Air on either side of this piston opens and closes a small gripper; a spring below helps it close. Heights are from the cylinder's lower stop shoulder, in mm.

- Bore 30 H7, anodised aluminium; below the shoulder it narrows to 26.
- Lower stop z=0; upper stop is a flat cover at z=22.5. Travel 10 between them.
- With the piston up: the rod, 9.96 with an M5 thread, ends at z=17.5, and the spring's upper end is at z=19.
- Spring: 23.5 outside, 18.7 inside, 216 N at most.
- Air enters above the piston through the bore wall, at z=21 and 22.
- Air up to 8 bar, 200 mm/s, no cushioning: the lower stop may take a blow of 2.5 kN, led in by the rod.
- Greased, 5 to 60 °C.
- 1,000 are needed a year.

The stops leave 22.5 - 10 = 12.5 mm for the height, so the spring has to go inside the piston. That makes it a cup, 24.6 mm wide and 9 deep, turned from light 7075-T6.

The lower stop's blow runs from the hub through the crown to the skirt. The crown is therefore 3 mm thick, with a 1 mm fillet at the 16 mm hub. The rod seats 3 mm deep in the hub, and a countersunk screw holds it without standing proud of the upper stop.

The skirt is 29.7 mm. A PTFE guide band in the lower groove keeps it off the bore, since aluminium would gall there. The upper groove, 26.6 mm at its root, squeezes a 2 mm O-ring by 15%. Only a 16 mm boss meets the cover. The crown around it is 0.5 mm lower and stepped in to 27 mm, so air from the wall spreads over the top at once.

The part in CadQuery (millimetres):

```python
"""Piston."""

import cadquery as cq

LEAD_IN = 0.3
BORE_D = 30
ROD_D = 10
PISTON_D, PISTON_H, CROWN_D, CROWN_H, PISTON_BOSS_D, PISTON_BOSS_H = 29.7, 10.5, 27, 12, 16, 12.5
CUP_D, CUP_H, HUB_H, PILOT_H = 24.6, 9, 4.5, 7.5
HUB_FILLET = 1  # at the open stop, the crown carries the blow from the hub to the skirt
PISTON_GROOVE_D, PISTON_GROOVE_W, PISTON_GROOVE_H = 26.6, 2.6, 6.9
BAND_GROOVE_D, BAND_GROOVE_W, BAND_GROOVE_H = 26.9, 4.2, 1.5  # for 4 x 1.55 guide strip
STEM_SEAL_D, STEM_SEAL_DEEP, STEM_HOLE_D, SINK_D = 7.6, 0.8, 5.3, 11.6

# Skirt, crown and stop boss; the air spreads through the step round the crown
piston = (
    cq.Workplane("XY")
    .circle(PISTON_D / 2)
    .extrude(PISTON_H)
    .edges("%CIRCLE")
    .chamfer(LEAD_IN)
    .union(cq.Workplane("XY").circle(CROWN_D / 2).extrude(CROWN_H))
    .union(cq.Workplane("XY").circle(PISTON_BOSS_D / 2).extrude(PISTON_BOSS_H))
)

# Grooves for the seal and the guide band
for root, width, height in (
    (PISTON_GROOVE_D, PISTON_GROOVE_W, PISTON_GROOVE_H),
    (BAND_GROOVE_D, BAND_GROOVE_W, BAND_GROOVE_H),
):
    groove = cq.Workplane("XY", origin=(0, 0, height)).circle(BORE_D / 2).circle(root / 2).extrude(width)
    piston = piston.cut(groove)

# Spring cup round the hub, pilot for the rod, recess for the small seal, and the countersunk screw hole
hub = (
    cq.Workplane("XY", origin=(0, 0, HUB_H))
    .circle(PISTON_BOSS_D / 2)
    .extrude(CUP_H - HUB_H)
    .faces("<Z")
    .workplane()
    .cboreHole(STEM_SEAL_D, ROD_D, PILOT_H - HUB_H, depth=PILOT_H - HUB_H + STEM_SEAL_DEEP)
    .faces("<Z")
    .edges(cq.selectors.RadiusNthSelector(0))
    .chamfer(LEAD_IN)
)
piston = (
    piston.cut(cq.Workplane("XY").circle(CUP_D / 2).extrude(CUP_H))
    .faces("<Z")
    .edges(cq.selectors.RadiusNthSelector(0))
    .chamfer(LEAD_IN)
    .union(hub)
)
piston = (
    piston.edges("%CIRCLE")
    .filter(lambda e: abs(e.Center().z - CUP_H) < 0.01 and abs(e.radius() - PISTON_BOSS_D / 2) < 0.01)
    .fillet(HUB_FILLET)
    .faces(">Z")
    .workplane(origin=(0, 0, PISTON_BOSS_H))
    .cskHole(STEM_HOLE_D, SINK_D, 90)
)

result = piston
```
